An electric gripper has to go on a robot's tool flange, but the two hole patterns don't match. Please design the piece between them; 1,500 a year, for a dry hall with some oil.

Robot side: Ø40 face, Ø20 recess 4 deep, four M5 threads, 8 deep, at 45° and every 90° on a 31.5 mm circle, and a Ø5 dowel hole at 270°, 15.75 mm from the axis, open for 5 mm.

Gripper side, parallel to it and 10 mm away: Ø48 face with a Ø16 centring boss 2 high, two M4 screws at 0° and 180° on a 38 mm circle that enter by 8 mm, and a hole for a Ø5 pin, 4.5 deep, at the same 270° place.

A plug of Ø13 passes through the middle, and its pins must meet contacts in the flange at the right angle. Gripper and part weigh 2.5 kg; the drive can twist with 23 N m. Weight here costs payload.

Weight counts against the payload, so it is a disc of 6061-T6, Ø48 × 10 mm, turned, drilled and anodised.

A spigot of Ø20 less 0.04 mm, 3 mm long, centres it in the flange's recess and stays 1 mm off the floor. The 16 mm bore runs right through: it centres the gripper's boss and leaves the plug 1.5 mm all round.

The M5 heads must vanish under the gripper, so they are sunk 5.5 mm. That leaves 4.5 mm under each head, and an M5 × 12 bites 7.5 mm into the flange. The M4 threads go through the full 10 mm, as aluminium wants the length. At 4.3 kN each and a friction of 0.15, the two hold 2 × 4,300 × 0.15 × 0.019 = 24.5 N m.

One dowel, 5 × 18, is pressed through the disc. It stands out 4.5 mm on the robot's side and 3.5 mm on the gripper's, so a single hole clocks both and lines up the plug's contacts.

CAD program (FreeCAD, mm):

```python
"""Gripper coupling."""

import math
import FreeCAD as App
import Part
from FreeCAD import Vector

LEAD_IN = 0.5
PILOT_PLAY = 0.04  # comes off each spigot
PRESS = 0.01  # comes off the dowel's hole
CLEARANCE = {3: 3.4, 4: 4.5, 5: 5.5, 6: 6.6, 8: 9.0}
COUNTERBORE = {3: 6.5, 4: 8.0, 5: 9.5, 6: 11.0, 8: 14.5}
TOOL_RECESS = 20
TOOL_RING = (5, 4, 31.5)  # screw, count, circle
TOOL_DOWEL = 5
COUPLING_D, COUPLING_THICK, GRIPPER_RING = 48, 10, (4, 2, 38)
COUPLING_BORE = 16


def broken(profile):
    """A profile of (r, z) or (r, z, chamfer) with its chamfers cut."""
    points = []
    for before, p, after in zip(profile[-1:] + profile[:-1], profile, profile[1:] + profile[:1]):
        if len(p) == 2:
            points.append(p)
            continue
        for q in (before, after):
            share = p[2] / math.dist(p[:2], q[:2])
            points.append((p[0] + (q[0] - p[0]) * share, p[1] + (q[1] - p[1]) * share))
    return points


def turned(profile):
    """A profile of (r, z) revolved about z."""
    points = [Vector(r, 0, z) for r, z in broken(profile)]
    face = Part.Face(Part.makePolygon(points + points[:1]))
    return face.revolve(Vector(0, 0, 0), Vector(0, 0, 1), 360)


def around(ring, start=None):
    """The places of a ring of screws; they straddle x unless a starting angle is given."""
    screw, count, circle = ring
    start = 180 / count if start is None else start
    angles = [math.radians(start + 360 * k / count) for k in range(count)]
    return [Vector(circle / 2 * math.cos(a), circle / 2 * math.sin(a), 0) for a in angles]


def drilled(places, d, z0=-0.5):
    """Drills that reach from z0 to above the coupling."""
    return [Part.makeCylinder(d / 2, COUPLING_THICK + 1 - z0, p + Vector(0, 0, z0)) for p in places]


def spigot(d, play=PILOT_PLAY):
    """The radius that goes into a bore."""
    return (d - play) / 2


# z = 0 on the tool flange
outside = [(spigot(TOOL_RECESS), -3, LEAD_IN), (spigot(TOOL_RECESS), 0), (COUPLING_D / 2, 0, LEAD_IN), (COUPLING_D / 2, COUPLING_THICK, LEAD_IN)]
bore = [(COUPLING_BORE / 2, -3, LEAD_IN), (COUPLING_BORE / 2, COUPLING_THICK, LEAD_IN)]
piece = turned(outside + bore[::-1])

flange = around(TOOL_RING)
gripper = around(GRIPPER_RING, 0)
dowel = Vector(0, -TOOL_RING[2] / 2, 0)  # the hole at 270 degrees

drills = drilled(flange, CLEARANCE[5])
drills += drilled(flange, COUNTERBORE[5], COUPLING_THICK - 5.5)
drills += drilled(gripper, GRIPPER_RING[0])
drills += drilled([dowel], TOOL_DOWEL - PRESS)
for drill in drills:
    piece = piece.cut(drill)

result = piece
Part.show(result)
```
